In a palletizing robot this link joins two pivots 780 mm apart and keeps the elbow's plate level; a blow on the forearm's end stop presses it lengthwise with 17 kN. From the line between the pivots and the link's mid-plane, each pivot is a 25 mm pin with two 32005 bearings (47 mm outside, 15 mm wide) held 4 mm apart by two circlips in one groove of 49.5 mm, a seal 4 mm wide towards the pin's root and a cap that enters 4 mm at the other end; the lower pin stands on a face 22 mm to one side, the upper on a face 22 mm to the other. The lower arm swings past along one edge, to within 20 mm of the pivot line near mid-length and 38 mm near the lower pivot; while its end buffer gives under the drive's rated torque, it comes 15 mm nearer, and a hollow in it then clears the lower eye. Dusty surroundings; 300 a year.

The link is pressed, not just pulled, and must keep away from an arm on one side. Ductile iron, sand-cast, gives a stiff bar with both eyes in one piece.

The bar is 42 mm deep and 30 mm wide, pocketed on both faces to a 12 mm web, with a solid rib in the middle. Between the eyes it runs 20 mm off the pivot line, away from the arm, which leaves about 19 mm beside the bar, and 4 mm while the arm's buffer gives under rated torque. That offset bends it: 17 kN × 20 mm on 8.2 cm³ gives 41 MPa, plus 19 MPa from direct load. Sideways, it would buckle at about 135 kN. A weak spot remains: the drive's peak torque or a hit at speed squeezes the arm's buffer further, and 1.6 mm more uses up those 4 mm, so the arm strikes the bar. After such a hit, link and arm must be checked for bends and cracks when the buffer is renewed.

Each eye is 42 mm long, the sum of seal, bearings, gap and cap: 4 + 15 + 4 + 15 + 4. At 72 mm across it leaves 12 mm of wall round the bearings. Both are bored in one set-up, because their distance sets the plate's level.

The model, in FreeCAD:

```python
"""Rear link, lying down: x runs from the lower pivot to the upper one, and the arm passes on the side of -y."""

import math
import FreeCAD as App
import Part
from FreeCAD import Vector

ORIGIN = Vector(0, 0, 0)
X_AXIS = Vector(1, 0, 0)
Z_AXIS = Vector(0, 0, 1)


def polar(r, angle, centre=(0, 0)):
    return centre[0] + r * math.cos(math.radians(angle)), centre[1] + r * math.sin(math.radians(angle))


ARM_LENGTH = 780
DRAFT = 1.2
STOCK = 2.5
LEAD = 0.8  # lead-in chamfer of seats
PRESS = 0.04
LUG_WIDTH, LUG_THICK = 11, 8
PIVOT_OUTSIDE, PIVOT_GROOVE = 47, 49.5
CLIP = 2
CLIP_PLAY = 0.15
PAIR_GAP = 2 * CLIP  # two circlips in one groove hold the cups apart
PAIR_GROOVE = PAIR_GAP + CLIP_PLAY
LINK_OFFSET, LINK_BEND, LINK_DEPTH, LINK_POCKET = 20, 78, 42, 21
LINK_WIDTH = 30
LINK_WEB = 12
LINK_RIB = 20
EYE_R, EYE_WIDTH, EYE_CORE = 36, 42, 41


def outline(corners, inset=0.0):
    """A closed wire through corners (x, y) or (x, y, radius), moved inward by inset."""
    points = [Vector(c[0], c[1], 0) for c in corners]
    hand = math.copysign(1, sum(a.cross(b).z for a, b in zip(points, points[1:] + points[:1])))
    bends = []
    for k, corner in enumerate(corners):
        come = (points[k] - points[k - 1]).normalize()
        go = (points[(k + 1) % len(points)] - points[k]).normalize()
        turn = math.atan2(come.cross(go).z, come.dot(go))
        point = points[k] + Vector(-come.y - go.y, come.x + go.x, 0) * (hand * inset / (1 + come.dot(go)))
        radius = corner[2] - inset * hand * math.copysign(1, turn) if len(corner) > 2 else 0
        if radius:
            reach, rise = radius * math.tan(abs(turn) / 2), radius * (1 / math.cos(turn / 2) - 1)
            bends.append((point - come * reach, point + (go - come).normalize() * rise, point + go * reach))
        else:
            bends.append((point,))
    edges = []
    for bend, following in zip(bends, bends[1:] + bends[:1]):
        if len(bend) > 1:
            edges.append(Part.Arc(*bend).toShape())
        edges.append(Part.LineSegment(bend[-1], following[0]).toShape())
    return Part.Wire(edges)


def slab(corners, low, high, parting, edge=0.0, draft=DRAFT):
    """A cast plate, drafted away from its parting, with round edges on the faces that lie off it."""
    levels = sorted({low, parting, high})
    wires = [outline(corners, abs(z - parting) * math.tan(math.radians(draft))).translated(Vector(0, 0, z)) for z in levels]
    solid = Part.makeLoft(wires, True, True)
    if edge:
        solid = solid.makeFillet(edge, [e for z in {low, high} - {parting} for e in edges_at(solid, z)])
    return solid


def edges_at(shape, z):
    return [e for e in shape.Edges if all(abs(v.Z - z) < 1e-4 for v in e.Vertexes)]


def turned(profile):
    """A solid about Z from its half section: corners (r, z)."""
    points = [Vector(r, 0, z) for r, z in profile]
    return Part.Face(Part.makePolygon(points + points[:1])).revolve(ORIGIN, Z_AXIS, 360)


def boss(r, low, high, parting, draft=DRAFT):
    """A round cast boss, drafted away from its parting."""
    rim = [(r - abs(z - parting) * math.tan(math.radians(draft)), z) for z in (low, parting, high)]
    return turned([(0, low), *rim, (0, high)])


def rod(d, a, b):
    return Part.makeCylinder(d / 2, abs(b - a), Vector(0, 0, min(a, b)))


def seat(d, mouth, floor):
    """What a bore with a lead-in takes away."""
    way = math.copysign(1, floor - mouth)
    return turned([(0, mouth), (d / 2 + LEAD, mouth), (d / 2, mouth + way * LEAD), (d / 2, floor), (0, floor)])


def lug_stubs(lugs, parting):
    """What stays of the clamping lugs: a flat a little proud of the wall."""
    w = LUG_WIDTH / 2
    root = slab([(-6, -w), (6, -w), (6, w), (-6, w)], parting - LUG_THICK / 2, parting + LUG_THICK / 2, parting)
    stub = root.common(Part.makeBox(20, 30, 20, Vector(-20, -15, parting - 10)))
    return [stub.rotated(ORIGIN, Z_AXIS, angle).translated(Vector(x, y, 0)) for x, y, angle in lugs]


def bent_bar(half, start, flare=0.0):
    """The outline of a bar of that half depth along the link's bent centre line, from start off one eye to the middle."""
    slope = math.degrees(math.atan2(LINK_OFFSET, LINK_BEND))
    knee = half * math.tan(math.radians(slope / 2))
    sides = []
    for s in (1, -1):
        side = [polar(s * (half + flare), slope + 90, polar(start, slope))]
        if flare:
            side.append((*polar(s * half, slope + 90, polar(EYE_R + 17, slope)), 45))
        side.append((LINK_BEND - s * knee, LINK_OFFSET + s * half, 25 + s * half / 2))
        sides.append(side)
    return sides


def other(corners):
    """The same corners at the other end of the link."""
    return [(ARM_LENGTH - c[0], *c[1:]) for c in corners[::-1]]


eyes = [Vector(0, 0, 0), Vector(ARM_LENGTH, 0, 0)]


def link_body():
    top, under = bent_bar(LINK_DEPTH / 2, 10, flare=11)
    upper, lower = bent_bar(LINK_POCKET / 2, EYE_R + 11)
    end = (ARM_LENGTH - LINK_RIB) / 2
    pocket = [(*upper[0], 5), upper[1], (end, upper[1][1], 5), (end, lower[1][1], 5), lower[1], (*lower[0], 5)]
    body = slab(top + other(top) + other(under)[::-1] + under[::-1], -LINK_WIDTH / 2, LINK_WIDTH / 2, 0, edge=2.5)
    for corners in (pocket, other(pocket)):
        body = body.cut(slab(corners, LINK_WEB / 2, LINK_WIDTH / 2 + 0.5, LINK_WIDTH / 2 + 0.5, edge=3, draft=8))
        body = body.cut(slab(corners, -LINK_WIDTH / 2 - 0.5, -LINK_WEB / 2, -LINK_WIDTH / 2 - 0.5, edge=3, draft=8))
    outer = boss(EYE_R, -EYE_WIDTH / 2 - STOCK, EYE_WIDTH / 2 + STOCK, 0)
    core = boss(EYE_CORE / 2, -EYE_WIDTH, EYE_WIDTH, 0, draft=-2)
    for eye in eyes:
        body = body.fuse(outer.translated(eye))
    body = body.removeSplitter()
    for eye in eyes:
        body = body.cut(core.translated(eye))
    return body


def link_lugs():
    """Four along the inner edge."""
    first = LINK_BEND + LINK_WIDTH
    return [(first + (ARM_LENGTH - 2 * first) * k / 3, LINK_OFFSET - LINK_DEPTH / 2 - 0.3, -90) for k in range(4)]


piece = link_body().multiFuse(lug_stubs(link_lugs(), 0)).removeSplitter()
facing = rod(2 * EYE_R + 2, EYE_WIDTH / 2, EYE_WIDTH)
bore = seat(PIVOT_OUTSIDE - PRESS, EYE_WIDTH / 2, -EYE_WIDTH / 2)
clip_groove = rod(PIVOT_GROOVE, -PAIR_GROOVE / 2, PAIR_GROOVE / 2)
for eye in eyes:
    for turn in (0, 180):
        for tool in (facing, bore):
            piece = piece.cut(tool.rotated(ORIGIN, X_AXIS, turn).translated(eye))
    piece = piece.cut(clip_groove.translated(eye))

result = piece.removeSplitter()
Part.show(result)
```
